A gearmotor turns a robot's track sprocket through this hub, which must keep the wheel's knocks away from the gearbox. All distances run outboard from the gearbox's face. The motor's shaft is 4 mm across and 12 mm long, with a flat from 4 mm on that leaves 3.5 mm. Two 688 bearings (8 mm bore, inner ring 10.6 mm across, shields sunk 0.3 mm out to 14 mm across) sit in a housing at 10 to 15 mm and 19 to 24 mm, against a shoulder between their outer rings. The housing has a 3.5 mm access hole at 7 mm.

The sprocket, of sintered nylon, has a milled 6 mm square bore with 1 mm corner radii from 26 to 35.6 mm and must come off from outboard. It brings 0.63 N m at stall and a knock of 100 N, at worst 33.9 mm out. Mud and water reach the outer end. Forty a year.

The hub is a small axle in its own right, and the motor only turns it. Stainless 303 resists the mud and machines well; the hub is turned from bar, then its square is milled.

A 12 mm collar with a 10.4 mm shoulder rests on the inner ring of the first bearing only. The 7.99 mm journal runs through both, and an E-clip in a groove beyond the second holds the hub endwise. That groove, 6 mm across, is the weak section: the knock bends it to 100 x 9.9 / 21.2 = 47 MPa, and stall twists it to 15 MPa.

The bore is 4.02 mm and 9 mm deep, a millimetre more than the shaft needs. An M3 set screw through the collar, in line with the access hole, bears on the flat.

The square is 5.98 mm, so the sprocket slides on with 0.02 mm of play. The hub's end stands 0.1 mm beyond the sprocket's seat. A washer and screw in the tapped end then clamp on steel and squeeze no plastic. That holds only if the sprocket's seat is milled to length along with its square, to 9.6 mm and at most 0.05 mm over: as sintered it strays by 0.25 mm, and could stand 0.15 mm proud of the hub.

The model, in CadQuery:

```python
"""Drive hub. Its collar and an E-clip hold it in the two bearings, so that only the wheel's torque reaches the gearbox.

z runs outboard from the hub's inner end, which lies 4 mm out from the gearbox's face.
"""

import cadquery as cq

LEAD = 0.4  # lead-in chamfers
DRILL_POINT = 0.6  # of a drill's radius
HUB_CLIP = (6, 12, 0.7)
CLIP_GROOVE_W = 0.75
B688 = (8, 16, 5, 10.6)
HUB_D = 12
HUB_COLLAR_L = 5.3
HUB_SHOULDER_D = 10.4
HUB_BEARING_Z = 6
HUB_L = 31.7
HUB_TIP = 1.2
HUB_BORE, HUB_BORE_L, HUB_PILOT_D, HUB_PILOT_L = 4.02, 9, 3.9, 9.6
HUB_JOURNAL, HUB_THREAD_L, HUB_TAP_ROOM, M3_CORE, SET_SCREW_Z = 7.99, 7, 1.5, 2.5, 3
HUB_SQUARE = 5.98
HUB_SQUARE_FROM = 22
SQUARE_R = 1
DRIVE_SPAN = 9
HUB_GROOVE_Z = HUB_BEARING_Z + DRIVE_SPAN + B688[2]

HUB = [
    (HUB_D / 2 - LEAD, 0),
    (HUB_D / 2, LEAD),
    (HUB_D / 2, HUB_COLLAR_L - LEAD),
    (HUB_SHOULDER_D / 2, HUB_COLLAR_L),
    (HUB_SHOULDER_D / 2, HUB_BEARING_Z),
    (HUB_JOURNAL / 2, HUB_BEARING_Z),
    (HUB_JOURNAL / 2, HUB_L - HUB_TIP),
    (HUB_JOURNAL / 2 - HUB_TIP, HUB_L),
]

drilled = HUB_L - HUB_THREAD_L - HUB_TAP_ROOM
tapped = [
    (1.5, HUB_L),
    (1.5, HUB_L - HUB_THREAD_L),
    (M3_CORE / 2, HUB_L - HUB_THREAD_L),
    (M3_CORE / 2, drilled),
    (0, drilled - M3_CORE / 2 * DRILL_POINT),
]  # M3
bore = [
    (0, HUB_PILOT_L + HUB_PILOT_D / 2 * DRILL_POINT),
    (HUB_PILOT_D / 2, HUB_PILOT_L),
    (HUB_PILOT_D / 2, HUB_BORE_L),
    (HUB_BORE / 2, HUB_BORE_L),
    (HUB_BORE / 2, LEAD),
    (HUB_BORE / 2 + LEAD, 0),
]
hub = cq.Workplane("XZ").polyline(HUB + tapped + bore).close().revolve(360, (0, 0), (0, 1))

groove = (
    cq.Workplane("XY", origin=(0, 0, HUB_GROOVE_Z))
    .circle(HUB_D / 2)
    .circle(HUB_CLIP[0] / 2)
    .extrude(CLIP_GROOVE_W)
)

square = (
    cq.Workplane("XY", origin=(0, 0, HUB_SQUARE_FROM))
    .rect(HUB_SQUARE, HUB_SQUARE)
    .extrude(HUB_L)
    .edges("|Z")
    .fillet(SQUARE_R)
)
around_square = (
    cq.Workplane("XY", origin=(0, 0, HUB_SQUARE_FROM))
    .circle(HUB_D / 2)
    .extrude(HUB_L)
    .cut(square)
)

set_screw = cq.Workplane("XZ", origin=(0, 0, SET_SCREW_Z)).circle(1.5).extrude(-HUB_D)  # M3

result = hub.cut(groove).cut(around_square).cut(set_screw)
```
